An autopilot's gyros must be shielded from motor vibration, so it rides on a plate carried by four soft balls. Datum: the plate's centre.

- Autopilot: 76 × 45 mm case, 60 g, stuck down flat and centred, with a 45 g satellite receiver on top.
- Damping balls: at x ±36, y ±27 mm. Each has a groove with a 6 mm neck that grips a 2 mm plate. Its head, 8.4 mm across, stands 2 mm above the plate, beside the case.
- Load: 3 N at 3 g.
- The balls must be replaceable by hand.
- 3,000 a year, inside an aircraft where every gram counts.

The balls' grooves set the thickness at 2 mm, and the load is tiny, so any tough flat sheet will do. Polycarbonate bends without cracking when a ball is pulled through, and a steel-rule die cuts the whole outline in one stroke.

The body is 76 × 47 mm, just wider than the autopilot. The balls' heads have to clear the case, whose side lies at y 22.5. At y 27 a head reaches in to 22.8, so it clears by 0.3 mm. Rounded ears, 12 mm wide, carry the four 6 mm holes out there and leave 3 mm of plastic round each. Overall the plate measures 84 × 66 mm.

Two 26 mm holes under the case save 2.5 g. They leave a 6 mm web between them and more than 2,300 mm² for the adhesive.

CAD program (CadQuery, mm):

```python
"""Damper plate."""

import cadquery as cq

DAMPERS = tuple((x, y) for x in (-36, 36) for y in (-27, 27))
DAMPER_PLATE = 2
DAMPER_NECK = 6
AUTOPILOT = (76, 45, 16)


def about(half, middle=0):
    return (middle - half, middle + half)


plate = (
    cq.Workplane("XY")
    .rect(AUTOPILOT[0], AUTOPILOT[1] + 2)
    .extrude(DAMPER_PLATE)
    .pushPoints([(x, 0) for x in about(DAMPERS[-1][0])])
    .slot2D(2 * DAMPERS[-1][1] + 12, 12, 90)
    .extrude(DAMPER_PLATE)
    .faces(">Z")
    .workplane(origin=(0, 0, 0))
    .pushPoints(DAMPERS)
    .hole(DAMPER_NECK)
    .pushPoints([(x, 0) for x in about(16)])
    .hole(2 * 13)
)

result = plate
```
